- Hangs a 22 mm gear motor under a gripper's head, on the axis of a bearing above.
- Datum: centre of the face against the head, Z up.
- Head: M3 threads at (±22, 0); a 2 mm dowel at (16, 4.5), 3 mm proud, so the motor's leads face -X. A 14 mm bore on the axis holds a bearing from z = 2 up, which must not drop out.
- Gearbox: face at z = -6, pilot 12 mm across and 1.3 high; M2 threads on a 19 mm circle at 30, 150, 210 and 330 degrees.
- A rotating hub, 6.9 mm across, comes down the middle to z = -3.7. Its M2 set screw, at z = -1.8, is tightened from +Y once the motor hangs from the head, before the housing goes on.
- Surrounding housing: a 23.5 mm bore crossed by a slot 52 x 15.6 mm. The aluminium head is screwed down on its top.
- Torque 0.84 N m at peak; motor heat should reach the housing.
- 1,500 a year.

Gearbox and bearing must share an axis, so the pilot bore and the spigot are cut in one clamping from 6061-T6 bar, which also carries the motor's heat.

The spigot is 0.03 mm smaller than the 14 mm bore and 1.9 mm high. It centres the flange and ends 0.1 mm under the bearing, which keeps it in without clamping it. The dowel's hole is therefore a loose 2.2 mm: it only fixes which way round the flange goes. The gearbox has six M2 threads, 60 degrees apart, and the flange uses four, so it would go on at any of six angles: it is screwed on with its leads toward -X, away from the dowel's hole.

The outline follows the room: a 23 mm disc, 0.25 mm from the housing all round, with ears 51 mm over all and 14.4 wide for the M3 screws. These go in from below, their heads sunk. The four M2 screws go in from above and are sunk too, since the head covers them.

Little heat crosses the gap round the disc: some 200 mm² of air, 0.25 mm thick, pass 0.026 x 0.0002 / 0.00025 = 0.02 W/K, or about 50 K for each watt. The heat goes up through the face against the head, about 500 mm², and from the head into the housing.

The middle is bored through at 12 mm and clears the hub. A 2.5 mm hole from +Y at z = -1.8 lets the set screw and its key through.

CAD program (FreeCAD, mm):

```python
"""Drive flange. Origin: the middle of the face that bears on the head. Its spigot enters the bearing's seat, under the outer ring."""

import math
import FreeCAD as App
import Part
from FreeCAD import Vector

CAP_H = 12
HOUSING_H = 86
CLEAR, COUNTERBORE = {2: 2.2, 3: 3.4}, {2: 4.1, 3: 5.8}
LEAD_IN = 0.3
RIDGE_TOP = 7
HUB_H = 10.7
HUB_SCREW_Z = 1.9
GEARBOX_PCD = 19
PILOT_D = 12
B687 = (7, 14, 5)
BEARING_SEAT = B687[1]
FLANGE_D, FLANGE_T, FLANGE_L, EAR_W, EAR_R, FLANGE_SCREWS = 23, 6, 51, 14.4, 3.5, 44
SPIGOT_H, SPIGOT_PLAY, GEARBOX_GRIP, FLANGE_GRIP, KEY_HOLE = 1.9, 0.03, 3, 2.8, 2.5
FLANGE_PIN = (16, 4.5)  # the flange fits the head one way only
HEAD_Z = CAP_H + HOUSING_H
PINION_Z = HEAD_Z + RIDGE_TOP - HUB_H
KEY_HOLE_Z = PINION_Z + HUB_SCREW_Z - HEAD_Z
GEARBOX_HOLES = [(GEARBOX_PCD / 2 * math.cos(a), GEARBOX_PCD / 2 * math.sin(a)) for a in map(math.radians, (30, 150, 210, 330))]  # four of its six
UP, DOWN = Vector(0, 0, 1), Vector(0, 0, -1)


def pair(pitch):
    """Two places, a pitch apart about the middle."""
    return [-pitch / 2, pitch / 2]


def hole(d, depth, point, direction, mouth=0):
    """The cutter for a hole from a point into the part, with a chamfered mouth."""
    cutter = Part.makeCylinder(d / 2, depth, point, direction)
    if mouth:
        cutter = cutter.fuse(Part.makeCone(d / 2 + mouth, d / 2, mouth, point, direction))
    return cutter


def counterbored(size, length, grip, point, direction):
    return hole(CLEAR[size], length, point, direction).fuse(hole(COUNTERBORE[size], length - grip, point, direction))


def flange_outline():
    """A disc with two round-ended ears, filleted where they meet."""
    r, w = FLANGE_D / 2, EAR_W / 2
    end_x = FLANGE_L / 2 - w
    centre = Vector(math.sqrt((r + EAR_R) ** 2 - (w + EAR_R) ** 2), w + EAR_R, 0)
    on_disc = centre * (r / (r + EAR_R))
    on_ear = centre - Vector(0, EAR_R, 0)
    towards_corner = (on_disc - centre) + (on_ear - centre)
    middle = centre + towards_corner * (EAR_R / towards_corner.Length)

    edges = []
    for s in (1, -1):  # each ear, then the side of the disc that follows it
        def at(x, y):
            return Vector(s * x, s * y, 0)

        edges += [
            Part.Arc(at(end_x, -w), at(FLANGE_L / 2, 0), at(end_x, w)).toShape(),
            Part.LineSegment(at(end_x, w), at(on_ear.x, w)).toShape(),
            Part.Arc(at(on_ear.x, w), at(middle.x, middle.y), at(on_disc.x, on_disc.y)).toShape(),
            Part.Arc(at(on_disc.x, on_disc.y), at(0, r), at(-on_disc.x, on_disc.y)).toShape(),
            Part.Arc(at(-on_disc.x, on_disc.y), at(-middle.x, middle.y), at(-on_ear.x, w)).toShape(),
            Part.LineSegment(at(-on_ear.x, w), at(-end_x, w)).toShape(),
        ]
    return Part.Face(Part.Wire(edges))


flange = flange_outline().extrude(Vector(0, 0, -FLANGE_T))
flange = flange.fuse(Part.makeCylinder((BEARING_SEAT - SPIGOT_PLAY) / 2, SPIGOT_H)).removeSplitter()
rims = [e for e in flange.Edges if abs(e.CenterOfMass.z - SPIGOT_H) < 0.01 or abs(e.CenterOfMass.z + FLANGE_T) < 0.01]
flange = flange.makeChamfer(LEAD_IN, rims)

flange = flange.cut(hole(PILOT_D, FLANGE_T + SPIGOT_H, Vector(0, 0, -FLANGE_T), UP, mouth=LEAD_IN))
# for the hub's set screw and its key
flange = flange.cut(hole(KEY_HOLE, FLANGE_D / 2, Vector(0, FLANGE_D / 2, KEY_HOLE_Z), Vector(0, -1, 0)))
flange = flange.cut(hole(CLEAR[2], FLANGE_T, Vector(*FLANGE_PIN, 0), DOWN, mouth=LEAD_IN))
for x, y in GEARBOX_HOLES:
    flange = flange.cut(counterbored(2, FLANGE_T, GEARBOX_GRIP, Vector(x, y, 0), DOWN))
for x in pair(FLANGE_SCREWS):
    flange = flange.cut(counterbored(3, FLANGE_T, FLANGE_GRIP, Vector(x, 0, -FLANGE_T), UP))

result = flange.removeSplitter()
Part.show(result)
```
